A lift-out basket in a pool robot strains the water through windows in its walls. This is the filter panel for the two short walls.

- Must hold back dirt of 100 microns and let water through from inside to outside.
- Window, measured in the wall's plane from its centre line: 122 mm high, 73.7 wide at the bottom and 86.5 at the top.
- The wall is 2.2 mm thick. Its inner face is flat for 49.5 mm to each side of the centre line.
- The frame is moulded in polypropylene, and a panel can be laid in its mould.
- Fully clogged, the panel sees 0.05 bar.
- Chlorinated water up to 35 °C; rinsed with a hose.
- 60,000 a year, two per robot.

A woven polyester mesh has even 100 micron openings and comes on a roll, so the panel is simply die-cut. Polyester also melts above the temperature at which polypropylene is moulded, so the frame can be formed over its edge and needs no glue or clips.

The outline follows the window and is 4 mm larger all round: 130 mm high, 81 wide at the bottom and 95 at the top, with 3 mm corners. That border is what the frame's plastic soaks into. At its widest the panel ends 2 mm short of where the wall starts to curve, so it lies flat in the mould.

Clogged, it carries 0.005 N/mm² × 9,800 mm² = 49 N. Laid at the wall's inner face, it is pressed onto the frame by that load and not peeled off. The sheet is 0.3 mm thick.

The part in CadQuery (millimetres):

```python
"""Short mesh."""

import math
import cadquery as cq

DECK_Z = 222
BASKET_Y = (-105, 20)
BASKET_DRAFT = 3
MESH_Z = (76, 198)
MESH_POST = 14
MESH = 0.3
MESH_LAP = 4


def lean(height, draft):
    return abs(height) * math.tan(math.radians(draft))


def mirrored(half):
    return [*half, *((-u, v) for u, v in reversed(half))]


def mesh_window(half, margin=0):
    """The right half of a wall's window, in the wall's plane."""
    low, high = MESH_Z[0] - DECK_Z - margin, MESH_Z[1] - DECK_Z + margin
    return [(half - MESH_POST - 4 + margin - lean(v, BASKET_DRAFT), v) for v in (low, high)]


def mesh_outline(half):
    return mirrored(mesh_window(half, MESH_LAP))


def mesh_panel(half):
    # 100 micron woven mesh, whose weave the melt fills under the frame; drawn as a sheet
    return (
        cq.Workplane("XY")
        .polyline(mesh_outline(half))
        .close()
        .extrude(MESH)
        .edges("|Z")
        .fillet(3)
    )


def make_short_mesh():
    return mesh_panel((BASKET_Y[1] - BASKET_Y[0]) / 2)


result = make_short_mesh()
```
